At the end of a robot arm, this part carries the tool flange and holds the tool's electronics. z = 0 is where the wrist's output ends; the tool is towards +z.

**Wrist:** a 79 mm spigot, 10 mm long, with eight radial M3 threads 4.5 mm from its end, the first 22.5° from +x, and a 3 mm clocking pin, on +x and 5.5 mm from its end, that stands out 4 mm. A band will cover the screws.

**Tool flange:** a 60 mm pilot ending at z = 25, with four M5 threads on a 46 mm circle, the first 22.5° from +x, and six M3 screws on 79 mm, the first on +x. At radius 23 and -22.5° it has a 3.1 mm hole, 6 mm deep, for a 3 x 8 mm pin that is pressed into this part. Its 20 mm bore is plugged. A light ring, 93 mm outside, lies at z = 27.

**Inside:** a 62 mm round board with two 3.2 mm holes at radius 25, its leads and a wire loop.

**On the side, within hand's reach:** two buttons with M8 x 0.75 bodies and two sockets with M8 x 0.5 bodies, all 9 mm long, and seals under heads up to 14 mm.

Peak load is 70 N m. Splashes. 150 a year.

The part is a short cup, so I turn it from 6061, drill it and mill its spot faces and the notch for the wrist's pin, then anodise it.

Outside it is 93 mm, flush with the light ring. The room inside is 73 mm wide and 20 mm deep, which leaves a 10 mm wall. That wall suits the M8 controls: each sits on a 15 mm spot face, 0.8 mm deep, which gives its seal a flat seat, and the 9 mm body ends level with the inside.

Towards the wrist, a 9 mm collar takes the spigot. Twisted with 70 N m, its eight M3 screws carry about 220 N each; tilted with as much, the worst placed one carries up to 440 N, under a quarter of what shears an M3 screw.

The web between room and flange is 5 mm thick under a 2 mm deep, 60 mm recess that centres the flange. The four M5 screws pass through it from behind, so none shows on the tool side. Two M3 threads in the web carry the board's posts, a 4.5 mm hole leads the light's wires through, and six blind M3 threads hold the flange's rim.

The model, in CadQuery:

```python
"""Tool housing."""

import math
import cadquery as cq

PITCH = {3: 0.5, 4: 0.7, 5: 0.8, 6: 1.0, 8: 1.25, 10: 1.5}
CLEAR = {3: 3.4, 4: 4.5, 5: 5.5, 6: 6.6, 8: 9.0, 10: 11.0}
SINK = 2.24  # ISO 10642 head over thread
LEAD_IN = 0.5
PIN = 3
PIN_SLOT = 3.05
PIN_INSET = 3.5
JOINT_GAP = 1
HEAD_DIP = 0.3


class Collar:
    """The socket that takes a spigot: radial countersunk screws hold it, and a band hides them."""

    seat = 90
    bore = 79
    length = 10
    screw = 3
    screws = 8


TOOL_D = 93
TOOL_ROOM = 73
TOOL_WEB = 20
TOOL_L = 27
TOOL_SPIGOT = 60
TOOL_SPIGOT_L = 2
TOOL_LEAD_R = 33.5
TOOL_POST_R = 25
TOOL_BORE = 20
ISO_PCD = 50
TOOL_BUTTONS, TOOL_SOCKETS, TOOL_CONTROL_Z, TOOL_RIM_PCD = (180, 310), (50, 90), 11, 79
TOOL_CONTROL_L = 9
SPOT_D = 15
SPOT_DEPTH = 0.8
SPOT_R = TOOL_D / 2 - SPOT_DEPTH


def polar(r, angle):
    return (r * math.cos(math.radians(angle)), r * math.sin(math.radians(angle)))


def radial_cutter(profile, z):
    """Revolves (distance along x, radius) corners about the radial axis at height z."""
    return cq.Workplane("XY", origin=(0, 0, z)).polyline(profile).close().revolve(360, (0, 0, 0), (1, 0, 0))


TOOL_LEAD_ANGLE = 160
TOOL_PIN_IN = 2.5

c = Collar
tip = JOINT_GAP - c.length

housing = (
    cq.Workplane("XZ")
    .polyline([
        (TOOL_BORE / 2, TOOL_WEB),
        (TOOL_ROOM / 2, TOOL_WEB),
        (TOOL_ROOM / 2, 0),
        (c.bore / 2, 0),
        (c.bore / 2, tip + LEAD_IN),
        (c.bore / 2 + LEAD_IN, tip),
        (c.seat / 2, tip),
        (c.seat / 2, 0),
        (TOOL_D / 2, 0),
        (TOOL_D / 2, TOOL_L),
        (TOOL_SPIGOT / 2 + LEAD_IN, TOOL_L),
        (TOOL_SPIGOT / 2, TOOL_L - LEAD_IN),
        (TOOL_SPIGOT / 2, TOOL_L - TOOL_SPIGOT_L),
        (TOOL_BORE / 2, TOOL_L - TOOL_SPIGOT_L),
    ])
    .close()
    .revolve(360, (0, 0, 0), (0, 1, 0))
)

# the countersinks run out in the shoulder, under the band
head_r = c.seat / 2 - HEAD_DIP
head = SINK * c.screw / 2
clear = CLEAR[c.screw] / 2
above = 1 + HEAD_DIP
inner = head_r - (c.seat - c.bore) / 2 - 1
screw = radial_cutter(
    [
        (inner, 0),
        (inner, clear),
        (head_r - (head - clear), clear),
        (head_r + above, head + above),
        (head_r + above, 0),
    ],
    -(c.length - JOINT_GAP) / 2,
)
for k in range(c.screws):
    housing = housing.cut(screw.rotate((0, 0, 0), (0, 0, 1), 360 * (k + 0.5) / c.screws))

# The notch in a collar's tip that takes the spigot's pin; the band covers it.
pin_slot = cq.Workplane("XY").box(
    (c.seat - c.bore) / 2 + 2, PIN_SLOT, c.length, centered=(True, True, False)
).translate(((c.bore + c.seat) / 4, 0, tip + PIN_INSET + PIN - c.length))
housing = housing.cut(pin_slot)

# screws, posts and lead go through the web
top = cq.Workplane("XY", origin=(0, 0, TOOL_L))
web_top = cq.Workplane("XY", origin=(0, 0, TOOL_L - TOOL_SPIGOT_L))
housing = (
    housing.copyWorkplane(top)
    .polarArray(ISO_PCD / 2 - 2, 22.5, 360, 4)
    .hole(CLEAR[5], TOOL_L - TOOL_WEB)
    .copyWorkplane(web_top)
    .pushPoints([polar(ISO_PCD / 2 - 2, -22.5)])
    .hole(PIN, TOOL_PIN_IN)
    .copyWorkplane(top)
    .polarArray(TOOL_POST_R, 67.5, 360, 2)
    .hole(3, TOOL_L - TOOL_WEB)
    .copyWorkplane(top)
    .pushPoints([polar(TOOL_LEAD_R, TOOL_LEAD_ANGLE)])
    .hole(4.5, TOOL_L - TOOL_WEB)
)

# Blind threads, drilled three pitches deeper.
housing = (
    housing.copyWorkplane(top)
    .polarArray(TOOL_RIM_PCD / 2, 0, 360, 6)
    .cboreHole(3 - PITCH[3], 3, 6.5, 6.5 + 3 * PITCH[3])
)

# threads: M8 x 0.75 for the buttons, M8 x 0.5 for the sockets
seat = radial_cutter(
    [
        (SPOT_R - TOOL_CONTROL_L - 1, 0),
        (SPOT_R - TOOL_CONTROL_L - 1, 8 / 2),
        (SPOT_R, 8 / 2),
        (SPOT_R, SPOT_D / 2),
        (SPOT_R + SPOT_DEPTH + 1, SPOT_D / 2),
        (SPOT_R + SPOT_DEPTH + 1, 0),
    ],
    TOOL_CONTROL_Z,
)
for angle in TOOL_BUTTONS + TOOL_SOCKETS:
    housing = housing.cut(seat.rotate((0, 0, 0), (0, 0, 1), angle))

result = housing
```
